Design the part that joins a wafer stage to the drawer door of a vacuum chamber (1e-6 mbar, 80 °C bake), fixes its position there, and limits the stage's sideways travel near the door. Counted from the door's lower edge and its flat inner face, the stage's base ends at depth 12 mm in a face 100 mm wide, from height 43 to 63 mm; the moving table has a tapered tail at heights 89 to 91.5 mm, which when fully back is 44 mm wide at depth 8 mm and reaches 30 mm into the door's bay (an opening 154 mm wide, from height 80 mm up), must have 1 mm of play each way there, and must come free after 38 mm of forward travel. The part may fill 110 mm of width and heights 20 to 92 mm, but above 82 mm the table leaves only 10 mm of depth beside the tail; the stage hangs on it with 25 N at depth 93 mm, the table can push sideways with 4 N, and 20 are needed a year.

One piece has to be the root of a cantilever and a gate for the tail. I mill it from 6061-T6 plate, 12 mm thick to fill the gap between door and base.

Four M6 screws go into the door and three into the base, from opposite sides. Their counterbores are 6.5 mm deep and leave 5.5 mm under the heads. If the part tips about its lower edge, each upper door screw takes 25 x 93 / 48 / 2 = 24 N, which is little for M6. At each joint one dowel locates in a hole and the other in a 5 x 4 mm slot, which takes up the scatter in their distance.

Two cheeks, 46 mm apart, give the 44 mm tail its 1 mm each way. They end at height 91 mm, so they overlap the tail by 2 mm, and are 8 mm thick, 2 mm short of the table.

Trapped air would leak out for hours. Cross holes of 2.5 mm vent the door screws, and a groove 0.5 mm deep vents the holes that the door covers. Neither reaches the bottoms of the blind holes in door and base, so the seven screws and four dowels must be vented ones, bored through.

CAD program (FreeCAD, mm):

```python
"""Flange."""

import FreeCAD as App
import Part
from FreeCAD import Vector

CLEAR = {2: 2.4, 3: 3.4, 4: 4.5, 6: 6.6}
HEAD_BORE = {2: 4.2, 3: 6.5, 4: 7.5, 6: 11}
M6_HEAD = 6.5
DOWEL = 4
FLANGE_T, FLANGE_Z, FLANGE_H, FLANGE_R, VENT_D = 12, 21, 59, 5, 2.5
FLANGE_SCREWS = [(x, z) for x in (-40, 40) for z in (27.5, 69)]
FLANGE_DOWELS, VENT_DEEP = [(-25, 27.5), (25, 27.5)], 0.5
DOWEL_SLOT, DOWEL_SLOT_DEEP = 5, 6  # of each pair, the right dowel locates in a hole and the left one stops the turning in a vented slot
BASE_W = 100
BASE_H = 20
BASE_Z = 43
GATE_X = 23
GATE_OUT = 42
GATE_TOP = 91
GATE_T = 8
FLANGE_TOP = FLANGE_Z + FLANGE_H
FLANGE_OUTLINE = [(BASE_W / 2, FLANGE_Z, FLANGE_R), (BASE_W / 2, FLANGE_TOP, 0), (GATE_OUT, FLANGE_TOP, 3), (GATE_OUT, GATE_TOP, 1),
                  (GATE_X, GATE_TOP, 1), (GATE_X, FLANGE_TOP, 3)]
BASE_SCREWS, BASE_DOWELS = (-26, 0, 26), (-40, 40)  # base and flange are two pieces, so that a tool reaches the counterbores


def both_halves(right, left=None):
    return right + [(-x, y, r) for x, y, r in reversed(left or right)]


def rounded(corners, thickness):
    """Makes a plate, from y = 0 to the front, from corners (x, z, radius)."""
    points = [Vector(x, 0, z) for x, z, r in corners]
    plate = Part.Face(Part.makePolygon(points + points[:1])).extrude(Vector(0, -thickness, 0))
    for x, z, r in corners:
        if r:
            middle = Vector(x, -thickness / 2, z)
            plate = plate.makeFillet(r, [e for e in plate.Edges if e.CenterOfMass.distanceToPoint(middle) < 0.001])
    return plate


def bore(part, d, depth, point, way):
    """Bores into a face that looks that way."""
    return part.cut(Part.makeCylinder(d / 2, depth, point, way * -1))


def counterbored(part, m, head, depth, point, way):
    part = bore(part, HEAD_BORE[m], head, point, way)
    return bore(part, CLEAR[m], depth, point, way)


def slot(length, width, depth, point, way):
    """Makes a slot along x, sunk into a face that looks that way."""
    side = Vector((length - width) / 2, 0, 0)
    end = Vector(length / 2, 0, 0)
    up = Vector(0, 0, width / 2)
    edges = [
        Part.LineSegment(point - side + up, point + side + up).toShape(),
        Part.Arc(point + side + up, point + end, point + side - up).toShape(),
        Part.LineSegment(point + side - up, point - side - up).toShape(),
        Part.Arc(point - side - up, point - end, point - side + up).toShape(),
    ]
    return Part.Face(Part.Wire(edges)).extrude(way * -depth)


FRONT, BACK = Vector(0, -1, 0), Vector(0, 1, 0)
base_mid = BASE_Z + BASE_H / 2

flange = rounded(both_halves(FLANGE_OUTLINE), FLANGE_T)
# the cheeks stand back from the moving table
flange = flange.cut(Part.makeBox(BASE_W, FLANGE_T, FLANGE_H, Vector(-BASE_W / 2, -GATE_T - FLANGE_T, FLANGE_TOP)))
for x, z in FLANGE_SCREWS:
    flange = counterbored(flange, 6, M6_HEAD, FLANGE_T, Vector(x, -FLANGE_T, z), FRONT)
for x in BASE_SCREWS:
    flange = counterbored(flange, 6, M6_HEAD, FLANGE_T, Vector(x, 0, base_mid), BACK)
for way, (left, right) in ((BACK, [Vector(x, 0, z) for x, z in FLANGE_DOWELS]),
                           (FRONT, [Vector(x, -FLANGE_T, base_mid) for x in BASE_DOWELS])):
    flange = bore(flange, DOWEL, FLANGE_T, right, way)
    flange = flange.cut(slot(DOWEL_SLOT, DOWEL, DOWEL_SLOT_DEEP, left, way))
    flange = bore(flange, VENT_D, FLANGE_T, left, way)
for x, z in FLANGE_SCREWS:  # vents of the screw holes
    side = x / abs(x)
    flange = bore(flange, VENT_D, BASE_W / 2 - abs(x), Vector(BASE_W / 2 * side, -FLANGE_T / 2, z), Vector(side, 0, 0))

# vent of the holes that the door covers
across = Part.makeBox(2 * BASE_DOWELS[-1], VENT_DEEP, VENT_D, Vector(-BASE_DOWELS[-1], -VENT_DEEP, base_mid - VENT_D / 2))
down = Part.makeBox(VENT_D, VENT_DEEP, BASE_Z, Vector(-VENT_D / 2, -VENT_DEEP, base_mid - BASE_Z))
flange = flange.cut(across.fuse(down).removeSplitter())

result = flange.removeSplitter()
Part.show(result)
```
